What the hand takes hold of to set a mower's cutting height is this handle, on top of a round turning base. The base's flat top is 55 mm across and 2.5 mm thick. Two 2.9 x 9.5 mm thread-forming screws come up through it, one 19 mm behind the axis and one 14 mm ahead.

The handle must show the setting: five marks lie on the housing round the base, starting at most 33.5 mm from the axis. Turning takes about 0.3 N m, often with wet or gloved fingers. Nothing limits its height up to 25 mm. It lives in sun and rain and is seen from above, so no screws may show. Make it for 20,000 a year.

A handle that also points should have one thick and one thin end. The plan is a teardrop: a 12.5 mm radius behind, for the palm side of the fingers, running to a 5 mm radius in front that points at the marks. It is 52.5 mm long, so it stays on the 55 mm flat, and 14 mm high, with sides leaning 5 degrees and a rounded top.

ASA keeps its colour and strength in the sun. The handle is moulded hollow with 2 mm walls, since a solid one would sink on its visible top.

Two bosses inside take the screws from below, each with about 7 mm of thread. They stand 33 mm apart, so 0.3 N m loads each with only 9 N sideways. Cross webs tie them to the walls. Both are 1.4 mm thick, 0.7 times the wall; for 9 N that is ample. A front web of 3.6 mm, 1.8 times the wall, would leave sink marks on the outside round its boss. The mould parts at the open edge and needs no slides.

The part in CadQuery (millimetres):

```python
"""Knob grip."""

import math
import cadquery as cq

ROOT_R = 0.7
PILOT = {2.2: 1.8, 2.9: 2.3, 3.5: 2.8, 4.2: 3.4, 4.8: 4}
GRIP_SCREWS = [(0, -19), (0, 14)]


def tan(degrees):
    return math.tan(math.radians(degrees))


def boss(radius, floor, top, at=(0, 0), draft=1.0):
    """A boss of that radius hanging under its floor, at its rounded root; the root runs out just under the floor's face."""
    height = floor - top
    foot = radius + ROOT_R + 0.2
    run = ROOT_R * tan((90 - draft) / 2)
    lean = math.radians(draft)
    return (
        cq.Workplane("XZ")
        .moveTo(0, 0.5)
        .lineTo(foot, 0.5)
        .lineTo(foot, 0.02)
        .lineTo(radius + run, 0.02)
        .tangentArcPoint((radius - run * math.sin(lean), 0.02 - run * math.cos(lean)), relative=False)
        .lineTo(radius - height * tan(draft), -height)
        .lineTo(0, -height)
        .close()
        .revolve(360, (0, 0, 0), (0, 1, 0))
        .translate((at[0], at[1], floor))
    )


def teardrop(inset):
    lean = math.asin(7.5 / 35)
    tail, nose = 12.5 - inset, 5 - inset
    tail_x, tail_y = tail * math.cos(lean), tail * math.sin(lean) - 13
    nose_x, nose_y = nose * math.cos(lean), nose * math.sin(lean) + 22
    return (
        cq.Workplane("XY")
        .moveTo(tail_x, tail_y)
        .lineTo(nose_x, nose_y)
        .threePointArc((0, 22 + nose), (-nose_x, nose_y))
        .lineTo(-tail_x, tail_y)
        .threePointArc((0, -13 - tail), (tail_x, tail_y))
        .close()
    )


grip = teardrop(0).extrude(14, taper=5).faces(">Z").edges().fillet(2.5)
grip = grip.cut(teardrop(2).extrude(12, taper=5).faces(">Z").edges().fillet(1))

# Two screw bosses on cross webs carry the hand's torque; the webs are thinner than the wall, so that they leave no sink marks
for at in GRIP_SCREWS:
    grip = grip.union(boss(3.03, 12, 0, at, 0.6))
webs = (
    cq.Workplane("XY")
    .pushPoints(GRIP_SCREWS)
    .rect(28, 1.4)
    .extrude(12.5 - 0.4, taper=0.6)
    .mirror("XY")
    .translate((0, 0, 12.5))
    .intersect(teardrop(1).extrude(13, taper=5))
)
grip = grip.union(webs)

# The tapered holes for thread-forming screws
pilots = (
    cq.Workplane("XY", origin=(0, 0, -1))
    .pushPoints(GRIP_SCREWS)
    .circle(PILOT[2.9] / 2 + 0.05)
    .extrude(13, taper=0.6)
)
grip = grip.cut(pilots)

result = grip
```
